A coil of steel pressure tube sits outside a robot's elbow, between two plates 248 mm square. The arm below passes between this coil and the housing that must carry it. Find a way round.

Datum: elbow axis along y, x forward, z up.
- Housing: face at y −130, M8 threads at x −44, z 169 and x 70, z 186.
- Coil pack: near face at y −340, three M8 screws on a 160 mm circle centred at x 0, z 15, one at the top.
- Tube clamp on the pack's side: two M5, 18 mm apart, centred at x −94, z 109, its line falling 8° forward.
- Arm: its end is round, 96 mm radius about the axis, between the two. Away from the end it widens, to 103 mm each side at 183 mm from the axis. It swings through 175°: from 15° below level in front, down and round to 10° above level behind.
- Cables bow out to y −300.

The pack weighs about 3 kg, centred 250 mm from the housing, and the coil twists with 5 N m. Outdoor-like spray. 150 a year.

The support has to go over the arm's round end. One plate bent to a Z does it: an upright behind the coil, a shelf over the arm, and a second upright on the housing. A welded bracket would need a fixture and would warp.

The shelf's underside lies 134 mm above the axis, so it clears the 96 mm end by 38 mm. It still crosses the arm's plane, and so it limits how far the elbow can fold. With the arm 10° above level behind, its flank passes about 19 mm under the shelf's rear edge.

I use 6.35 mm S355, laser-cut and painted, with both bends at 11 mm inside radius. At the housing the shelf is 162 mm wide. The pack bends it with 3 × 9.81 × 0.25 = 7.4 N m, and the plate's own 5.5 kg adds 8.3 N m. Together that is 15.7 N m, or 14 MPa, so the thickness serves stiffness and threads. The tube clamp's M5 screws are tapped straight into it.

The coil's upright is as wide as the 248 mm plates and backs them. The M8 holes are 9 mm, which takes up bending tolerance.

CAD program (CadQuery, mm):

```python
"""Elbow bracket. Its origin is the brief's x 0, y -333.65, z 15, on the upright's housing side; here x is forward, y up and z toward the coil."""

import cadquery as cq

CLEAR = {3: 3.4, 4: 4.5, 5: 5.5, 6: 6.6, 8: 9, 10: 11, 12: 13.5, 16: 17.5}
PLATE = 6.35  # quarter-inch plate of the brackets
PLATE_BEND = 11
PANEL_Y = -130
PANEL = (-66, 96, 146, 306)  # x from, to, z from, to
SHELF_SPOTS, SHELF_TOP = ((-44, 169), (70, 186)), 198  # x and z of the two screws in the housing; z of the plate's top edge
COIL_PLATE, COIL_PLATE_THICK = 248, 8
SPACERS, SPACER = (8, 3, 160, 90), (19.05, 64)  # spacer bolts: size, count, circle, start
ELBOW_PLATE_Y, ELBOW_PLATE_RISE = -420, 15
PLATE_PACK = 2 * COIL_PLATE_THICK + SPACER[1]
SHELF_Z = 134
JOINT_COIL = (106, 6.8, 8)  # radius, pitch, turns
ELBOW_COIL_TURN = -8
ELBOW_CLAMP = 80
TUBE_CLAMP = (28, 24, 12, 18)
HALF_PLATE = COIL_PLATE / 2
CORNER = 4

# Backs the elbow coil's plates; its shelf reaches over the lower arm to the side panel.
outer = PLATE_BEND + PLATE
web = SHELF_Z - ELBOW_PLATE_RISE  # y of the web's inner face
first = -PLATE_BEND  # z at which the web leaves the first bend
second = first - (PANEL_Y - ELBOW_PLATE_Y - PLATE_PACK - 2 * outer)  # z at which it enters the second
shelf_end = SHELF_TOP - ELBOW_PLATE_RISE
left, right = PANEL[:2]

# The bent plate, seen from the side
strip = (
    cq.Workplane("YZ")
    .workplane(offset=-COIL_PLATE)
    .moveTo(-HALF_PLATE, 0)
    .lineTo(web - PLATE_BEND, 0)
    .tangentArcPoint((PLATE_BEND, -PLATE_BEND))
    .lineTo(web, second)
    .tangentArcPoint((outer, -outer))
    .lineTo(shelf_end, second - outer)
    .lineTo(shelf_end, second - PLATE_BEND)
    .lineTo(web + outer, second - PLATE_BEND)
    .tangentArcPoint((-PLATE_BEND, PLATE_BEND))
    .lineTo(web + PLATE, first)
    .tangentArcPoint((-outer, outer))
    .lineTo(-HALF_PLATE, PLATE)
    .close()
    .extrude(2 * COIL_PLATE)
)

# The web narrows from the coil plate's width to the panel's
side = (
    cq.Workplane("XZ")
    .workplane(offset=-COIL_PLATE)
    .polyline([
        (-HALF_PLATE, COIL_PLATE),
        (HALF_PLATE, COIL_PLATE),
        (HALF_PLATE, first - 10),
        (right, second + 10),
        (right, -2 * COIL_PLATE),
        (left, -2 * COIL_PLATE),
        (left, second + 10),
        (-HALF_PLATE, first - 10),
    ])
    .close()
    .extrude(2 * COIL_PLATE)
    .edges("|Y")
    .fillet(CORNER)
)

bracket = strip.intersect(side)
bracket = bracket.edges("|Z and (<Y or >Y)").fillet(CORNER)

# Spacer bolts, housing screws and tube clamp screws
size, count, circle, start = SPACERS
bracket = (
    bracket.faces(">Z").workplane(origin=(0, 0, 0))
    .polarArray(circle / 2, start, 360, count)
    .hole(CLEAR[size])
    .faces(">Z").workplane(origin=(0, 0, 0))
    .pushPoints([(x, z - ELBOW_PLATE_RISE) for x, z in SHELF_SPOTS])
    .hole(CLEAR[8])
    .faces(">Z").workplane(origin=(0, 0, 0))
    .transformed(rotate=(0, 0, ELBOW_COIL_TURN))
    .center(-JOINT_COIL[0], ELBOW_CLAMP)
    .pushPoints([(-TUBE_CLAMP[3] / 2, 0), (TUBE_CLAMP[3] / 2, 0)])
    .hole(5)
)

result = bracket
```
